A cooking head of folded sheet turns on two stub shafts, each with a flange on the outside of a 1.5 mm side wall. This piece backs up the wall from inside.

About the shaft's axis, the flange is 72 mm across and 4 mm thick. It has a 30 mm spigot that reaches 5 mm in from the wall's outer face, and four M5 × 12 screws on a 54 mm circle, entering from outside. The shaft carries 160 N, acting 11.5 mm outside the wall, and up to 62 N m of torque if the head is blocked while someone pulls the handle. The inside of the head is warm and dry. The yearly need is 1,200.

Tapped directly, the 1.5 mm wall would give an M5 screw less than two turns. A 5 mm plate gives six, and the 12 mm screw still reaches through flange, wall and plate, 10.5 mm in all. The threads are in the plate, so no nut has to be held inside the head.

At 62 N m each screw takes 62 / (4 × 0.027) = 570 N across its axis, which is light for M5.

The plate is 72 mm across, like the flange, so the thin wall is clamped over the same ring on both sides and the shaft's bending is spread into it. The centre hole is 30.4 mm, to clear the spigot. It is laser-cut from 304, which welds to a stainless wall, and is then tapped in a jig.

The part in CadQuery (millimetres):

```python
"""Trunnion doubler."""

import cadquery as cq

FLANGE_D = 72
FLANGE_BOLTS = 54
TRUNNION_PILOT = 30
PLATE_T = 5

doubler = (
    cq.Workplane("XY")
    .circle(FLANGE_D / 2)
    .circle(TRUNNION_PILOT / 2 + 0.2)
    .polarArray(FLANGE_BOLTS / 2, 45, 360, 4)  # M5
    .circle(2.5)
    .extrude(PLATE_T)
)

result = doubler
```
